- Joins two stages of a servo's gear train: a thin wheel fixed on it brings the drive in, and its own leaves pass it on.
- It runs free on a hardened 1.28 shaft that is put in from above.
- Datum: the floor of a bronze cup, 2.0 across and 0.3 deep, in which it stands. A shaft face lies above it at 2.75 to 2.85.
- Its wheel: 23 teeth, 0.5 thick, pushed on from below, to sit from 1.05 to 1.55.
- Driven wheel: 22 teeth, module 0.3, 25°, shift −1.05, on an axis 4.296 away, from 1.8 to 2.5. Ratio 22:8.
- On that same axis a 6.59 wheel turns from 0.4 to 0.8 and must pass.
- 20 N mm at stall, 1,700 rpm, greased. 1,500 a year.

With 20 N mm on a base radius of 1.09 mm, the leaves press with 18 N over a face of 0.7 mm. That is 1,800 to 1,900 MPa, so the pinion is 16MnCr5, turned, hobbed and case-hardened.

It has eight leaves with a shift of 0.45, 3.18 mm across. The root of 1.92 mm leaves 0.31 mm of metal round the 1.30 mm bore.

From 1.05 to 1.55 mm the leaves are turned down to 2.65 mm. They form a spline for the wheel, which is pushed up to the shoulder of the full leaves and held there by anaerobic retaining compound.

Below that is a plain hub of 1.9 mm. It stands in the cup with 0.05 mm of play all round, and lets the neighbouring wheel pass at 0.05 mm.

The length of 2.75 mm fills the space up to the shaft's face. The bore is countersunk at the top, where the shaft enters.

The model, in OpenSCAD:

```openscad
// Third pinion.

$fn = 96;
eps = 0.01;

MODULE = 0.3;
PRESSURE_ANGLE = 25;
BACKLASH = 0.01;
ROOT_ROUND = 0.07;
teeth = 8;
shift = 0.45;
full_d = 3.18;
seat_d = 2.65;  // the leaves turned down as a spline for the wheel
TOOTH_END = 0.1;
WHEEL_Z = [14.95, 15.45];
PINION_Z = [13.9, 16.65];
HUB_D = 1.9;
STEM_BORE = 1.3;
BORE_LEAD = 0.1;

length = PINION_Z[1] - PINION_Z[0];
flank_steps = 16;
root_steps = 16;

base = MODULE * teeth / 2 * cos(PRESSURE_ANGLE);
tip = full_d / 2 + 0.005;  // just outside the blank
root = MODULE * (teeth - 2.5 + 2 * shift) / 2;
foot = root + ROOT_ROUND;
step = 360 / teeth;

// Angles in degrees
function involute(angle) = tan(angle) * 180 / PI - angle;

function polar(radius, degrees) = radius * [cos(degrees), sin(degrees)];

// Half the angle that a tooth takes up at a radius
function half(radius) =
    (90 + (2 * shift * tan(PRESSURE_ANGLE) - BACKLASH / MODULE) * 180 / PI) / teeth
    + involute(PRESSURE_ANGLE) - involute(acos(base / max(radius, base)));

// Cubic curve through four points, spaced by their chords
function chord_sum(p, i) = i == 0 ? 0 : chord_sum(p, i - 1) + norm(p[i] - p[i - 1]);

function weight(u, t, i, j = 0) =
    j == len(u) ? 1
    : (j == i ? 1 : (t - u[j]) / (u[i] - u[j])) * weight(u, t, i, j + 1);

function spline(p) =
    let (u = [for (i = [0:3]) chord_sum(p, i)])
    [for (s = [0:flank_steps])
        [for (i = [0:3]) weight(u, u[3] * s / flank_steps, i)] * p];

function flank(middle, side, fractions) =
    spline([for (t = fractions)
        let (r = base + (tip - base) * t)
        polar(r, middle + side * half(r))]);

// Round bottom of the gap between two teeth, from foot to foot
function gap(middle) =
    let (
        h = step / 2 - half(foot),
        x = foot * cos(h),
        y = foot * sin(h),
        centre = (foot * foot - root * root) / (2 * (x - root)),
        sweep = atan2(y, centre - x)
    )
    [for (i = [0:root_steps])
        let (a = sweep * (2 * i / root_steps - 1))
        polar(centre, middle) + polar(centre - root, middle + 180 - a)];

// Involute teeth, the first one on +x.
module gear_outline() {
    polygon([for (k = [0:teeth - 1])
        let (at = k * step)
        each concat(
            flank(at, -1, [0, 0.15, 0.5, 1]),
            flank(at, 1, [1, 0.5, 0.15, 0]),
            gap(at + step / 2)
        )]);
}

// The blank from its foot up: thrust hub, seat of the wheel and leaves; and from there back to the upper hub.
module pinion_blank() {
    low = WHEEL_Z[0] - PINION_Z[0];
    high = WHEEL_Z[1] - PINION_Z[0];
    seat = seat_d / 2;
    hub = HUB_D / 2;
    rotate_extrude()
        polygon([
            [0, 0],
            [hub, 0],
            [hub, low],
            [seat - TOOTH_END, low],
            [seat, low + TOOTH_END],
            [seat, high],
            [full_d / 2, high],
            [full_d / 2, length - TOOTH_END],
            [hub, length],
            [0, length]
        ]);
}

// The stem comes from above, where the bore has its lead-in.
module pinion_bore() {
    translate([0, 0, -eps])
        cylinder(d = STEM_BORE, h = length + 2 * eps);
    translate([0, 0, length - BORE_LEAD])
        cylinder(r1 = STEM_BORE / 2, r2 = STEM_BORE / 2 + BORE_LEAD + eps, h = BORE_LEAD + eps);
}

difference() {
    intersection() {
        pinion_blank();
        translate([0, 0, -eps])
            linear_extrude(length + 2 * eps)
                gear_outline();
    }
    pinion_bore();
}
```
